This is the lowest structural layer of a driverless fork truck's body. Sizes are from the floor and from the middle of the body's back. A skirt meets it from below at 72 mm height; its outside is 700 mm wide, runs 405 mm forward and has 65 mm corners. An 8 mm wall stands on it at 92 mm height. That wall's outside is 616 mm wide and 358 mm forward, with its front corners cut off at 45° by 65 mm. Scanners look out just above 92 mm, so nothing may rise higher outside the wall. The space inside the wall must stay open downward and to the back, for a steered wheel and a lifting frame. In a collision the drive can push with up to 2 kN, at worst sideways on a rear end. The truck works indoors, and 150 are needed a year.

The piece has to join a skirt and a wall that lie on different lines, and stay open at the back. I make it a flat horseshoe, laser-cut in one piece from 20 mm S235, which fills the height between skirt and scanners and welds easily to both.

The outer edge follows the skirt. The inner edge lies 4 mm inside the wall's inner face, which leaves a land for a fillet weld there. That makes each leg 54 mm wide.

The open legs are the weak point. A push of 2 kN at the end of a leg, 288 mm from its root, gives 0.58 kN m. On a section 54 mm wide and 20 mm thick that is 59 MPa, without counting the wall's help. The inner corners have a 10 mm radius.

The model, in CadQuery:

```python
"""Base plate."""

from math import sqrt
import cadquery as cq

NOSE_X, HALF_W, CORNER_R = -405, 350, 65
BASE_Z = 72
SLOT_Z = 92
WALL_T = 8
WALL_Y = 308
WALL_X = -358
WALL_CUT = 65
LAND = 4


def mirrored(points):
    """Half an outline and its mirror image about the first axis."""
    return [*points, *[(x, -y) for x, y in reversed(points)]]


def well_line(inset, end):
    """The far half of the wheel well's plan, inset from the wall's outer face."""
    cut = WALL_CUT - inset * (2 - sqrt(2))
    return [(end, WALL_Y - inset), (WALL_X + inset + cut, WALL_Y - inset), (WALL_X + inset, WALL_Y - inset - cut)]


well = (
    cq.Workplane("XY", origin=(0, 0, BASE_Z))
    .polyline(mirrored(well_line(WALL_T + LAND, 0)))
    .close()
    .extrude(SLOT_Z - BASE_Z)
    .edges("|Z and (not >X)")
    .fillet(10)
)

plate = (
    cq.Workplane("XY", origin=(NOSE_X, 0, BASE_Z))
    .box(-NOSE_X, 2 * HALF_W, SLOT_Z - BASE_Z, centered=(False, True, False))
    .edges("|Z and <X")
    .fillet(CORNER_R)
    .cut(well)
)

result = plate
```
